A small air slide lies on a shelf at a part-picking station. Its rear end needs a fixed screen, so that hands and tools don't knock it during cleaning.

Datum: the right-hand end of the shelf's rear edge, at its top surface.
- The shelf is 70 mm long and 12 mm thick. Its rear edge can be tapped.
- The slide and its table rise 28 mm above the shelf, and end 18 mm in front of the rear edge.
- The screen starts at the shelf's right-hand end and reaches at least 110 mm to the left. It covers the slide's full height, and at least 10 mm below the shelf.
- It must stand a knock by hand without bending.
- Its outside should be free of projecting heads.
- Ten a year.

This is a plain plate on the shelf's rear edge. I make it 125 mm long and 60 mm high. It rises 32 mm above the shelf's top, 4 mm more than the slide, and hangs 16 mm below the shelf.

Only 70 mm of its length is backed by the shelf, and 55 mm stands free to the left. A thin sheet would bend there at the first knock. I use 10 mm of 6061, milled and anodised. It weighs 0.2 kg, which the shelf carries easily.

Two M5 screws, 50 mm apart, go into the shelf's edge at mid-thickness. They are 10 and 60 mm from the plate's right-hand end and 22 mm above its lower edge. Counterbores 5.5 mm deep sink the 5 mm heads and leave 4.5 mm of metal under them. The slide stays 18 mm clear of the plate.

Without these two holes the plate can't be fastened, so the model cuts them: 5.5 mm through at x = 2.5 and 52.5, z = -8, each counterbored 10 mm across and 5.5 mm deep from the outside (y = -5).

The model, in CadQuery:

```python
"""Separator cheek, seen from behind the shelf: x to the right, y toward the slide, z up.
The origin is the plate's middle; the brief's datum lies at (62.5, 5, -2)."""

import cadquery as cq

SEPARATOR_CHEEK = (125, 10, 60)

# for M5 screws into the shelf's edge, their heads sunk from the outside
HOLES = [(x, -8) for x in (2.5, 52.5)]

result = (
    cq.Workplane("XY")
    .box(*SEPARATOR_CHEEK)
    .faces("<Y")
    .workplane(origin=(0, 0, 0))
    .pushPoints(HOLES)
    .cboreHole(5.5, 10, 5.5)
)
```
